A press ram is open at the front so that its connecting link can be fitted. We need the piece that closes it and holds the front end of the link's pin.

Origin: the pin's axis, at the middle of the link. The link is 20 mm thick and needs 0.2 mm of play each side. The pin is 16 mm across and ends 19.5 mm in front of the middle. The ram is 66 mm wide, with a pocket 38 mm wide. Its mating face lies 10.2 mm in front of the middle and runs from 24 mm below the axis to 26 mm above. It has M8 threads at X -25, Z -4 and X 25, Z 10. At the face's lower edge, 24 mm below the axis, a ledge as wide as the ram juts out to the ram's front, 23 mm in front of the middle. Turning parts pass 50 mm above the axis.

The pin's front end pushes down with 4.2 kN, 5.6 kN at worst. Needed: 20 a year.

The link's side rubs on this piece, so I make it of cast iron, which runs well against steel. Twenty a year do not pay for a pattern, so it is milled from continuous-cast bar.

It is a plain block, 66 × 50 mm and 12.8 mm thick. Its back face keeps the link's 0.2 mm of play. A blind hole, 10 mm deep and 0.03 mm over size, takes the pin's end and shuts the pin in. Less the chamfers, the pin bears over 8.3 mm, at worst with 5,600 / (8.3 × 16) = 42 MPa.

Two M8 screws hold it in 9 mm holes. Friction alone can't carry the downward push: at 4.2 kN and a friction of 0.15, each screw would have to clamp with 14 kN, more than a stainless M8 of class 70 holds. At 5.6 kN it would take 19 kN, which is beyond even class 8.8, and a cover that ended short of the ram's ledge could drop by the screws' 0.5 mm of play. So it reaches down to the ledge, 24 mm below the pin's axis. The ledge carries the worst push at 5,600 / (66 × 12.8) = 7 MPa, and the screws only hold the cover on.

For that, the lower end must meet the ledge just as the pin lies in its hole. It is milled 0.2 mm too long, then taken down until the cover, standing on the ledge, just slips over the pin. Each cover therefore stays with its ram.

CAD program (CadQuery, mm):

```python
"""Ram cover."""

import cadquery as cq

CLEARANCE = {3: 3.4, 4: 4.5, 5: 5.5, 6: 6.6, 8: 9, 10: 11}
LEAD_IN = 0.5
LINK_T = 20
SIDE_PLAY = 0.2
PIN_D = 16
RAM_W = 66
RAM_FRONT = -23
RAM_TOP = 26
RAM_SEAM = -24
RAM_BOLTS = [(-25, -4), (25, 10)]

FORK_GAP = LINK_T + 2 * SIDE_PLAY
COVER_T = -RAM_FRONT - FORK_GAP / 2

# the back of the cover, facing forward into the plate
back = cq.Workplane("XZ", origin=(0, -FORK_GAP / 2, 0))

part = (
    cq.Workplane("XZ", origin=(0, -FORK_GAP / 2, 0))
    .center(0, (RAM_SEAM + RAM_TOP) / 2)
    .rect(RAM_W, RAM_TOP - RAM_SEAM)  # the lower end is fitted to stand on the ram's ledge
    .extrude(COVER_T)
)

# A reamed or bored seat with its lead-in.
part = part.copyWorkplane(back).circle((PIN_D + 0.03) / 2).cutBlind(10)
part = part.faces(">Y").edges("%CIRCLE").chamfer(LEAD_IN)

part = (
    part.copyWorkplane(back)
    .pushPoints(RAM_BOLTS)
    .circle(CLEARANCE[8] / 2)
    .cutBlind(COVER_T)
)

result = part
```
